A Peltier module has to take a sample tube from 20 °C to -16 °C in under 3 minutes, through a block whose own heat counts most. Design that block. Datum: the tube's axis and the module's cold face, 30 x 30 mm; y to the rear.

- Tube: 10.8 mm across, its last 18 mm a cone of 11° half angle with a 2.3 mm tip radius. The tip hangs 8 mm up; the cone must bear.
- Collar: pressed on from above, 12.9 mm bore, over heights 20 to 23 mm.
- Clamping: M3 screws at x = ±21 in 4.5 mm insulating bushes, 360 N each.
- Sensor: 3 mm sheath from the rear, 2.5 mm up, under the tube.
- Thermal cut-out: M3 screw at (-13, 14.5), body 8 mm wide running to x = 6.
- Room: 57 x 39 mm up to 12 mm, then a 20.4 mm bore.

A push on the tube adds 50 N. Condensation is normal. Yearly need: 250.

Every gram here has to be cooled, so I start from mass. A solid 30 x 30 x 23 mm block weighs 56 g. A 5 mm plate with a 13 mm tower weighs about 25 g, and 25 x 0.9 x 36 = 810 J takes it down to -16 °C. Aluminium 6061 conducts well, mills cleanly and withstands condensate without a coating.

The cavity repeats the tube's cone but runs about 0.85 mm past its tip, so the tube seats on the cone, where the heat passes. At the rim the tower's wall is still 1.7 mm before its small chamfer.

The plate reaches out in two ears for the clamp screws, and 19 mm back to carry the cut-out behind the tower. Beside the tower the clamping bends it with about 4350 N·mm: over 34 x 5² / 6 = 142 mm³, 31 MPa.

The 3.1 mm sensor hole ends 3 mm from the axis, under the cavity, with 0.95 mm of plate above and below it.

The model, in build123d:

```python
"""Cooling block. The cavity is the cone of a 1.5 ml microtube; it runs on past the tip, so that the cone bears."""

from math import cos, radians, sin, tan
from build123d import *

def grid(xs, ys):
    return [(x, y) for y in ys for x in xs]


def both(half, middle=0):
    return (middle - half, middle + half)


M3 = 3
TUBE_D = 10.8
CONE_L = 18
CONE_ANGLE = 11
SLOPE = tan(radians(CONE_ANGLE))
BLOCK_FLOOR, BLOCK_T, BLOCK_H, BLOCK_BACK, EAR, EAR_R = 8, 5, 23, 19, (27, 5), 4
TOWER_D, TOWER_EDGE, CAVITY_R = 13, 0.4, 2.1  # slim, so that the block cools fast
CLAMPS, BUSH_HOLE, SENSOR_HOLE, SENSOR_DEPTH = both(21), 4.6, 3.1, 16
PELTIER = 30
BLOCK_CUTOUT_AT = (-13, 14.5)
ON = (Align.CENTER, Align.CENTER, Align.MIN)
AFT = (0, 1, 0)


def tube_shape(inset, tip_r, height):
    """The microtube's cone with a round tip, up from the tube's own tip, and inset from its outside."""
    r, angle = TUBE_D / 2 - inset, radians(CONE_ANGLE)
    knee = CONE_L + inset * tan(angle / 2)
    centre = knee - r / SLOPE + tip_r / sin(angle)
    touch = (tip_r * cos(angle), centre - tip_r * sin(angle))
    with BuildPart() as part:
        with BuildSketch(Plane.XZ):
            with BuildLine():
                RadiusArc((0, centre - tip_r), touch, -tip_r)
                Polyline(touch, (r, knee), (r, height), (0, height), (0, centre - tip_r))
            make_face()
        revolve(axis=Axis.Z)
    return part.part


def block_outline():
    half = [(PELTIER / 2, -PELTIER / 2), (EAR[0], -EAR[1]), EAR, (PELTIER / 2, BLOCK_BACK)]
    with BuildSketch() as outline:
        Polygon(*half, *[(-x, y) for x, y in reversed(half)], align=None)
        fillet(outline.vertices(), EAR_R)
    return outline.sketch


with BuildPart() as block:
    extrude(block_outline(), BLOCK_T)
    Cylinder(TOWER_D / 2, BLOCK_H, align=ON)
    chamfer(block.edges().group_by(Axis.Z)[-1], TOWER_EDGE)
    with Locations((0, 0, BLOCK_FLOOR)):
        add(tube_shape(0, CAVITY_R, BLOCK_H), mode=Mode.SUBTRACT)
    with Locations(grid(CLAMPS, [0])):
        Hole(BUSH_HOLE / 2)
    with Locations(BLOCK_CUTOUT_AT):
        Hole(M3 / 2)
    with Locations(Plane((0, BLOCK_BACK, BLOCK_T / 2), z_dir=AFT)):
        Hole(SENSOR_HOLE / 2, SENSOR_DEPTH)

result = block.part
```
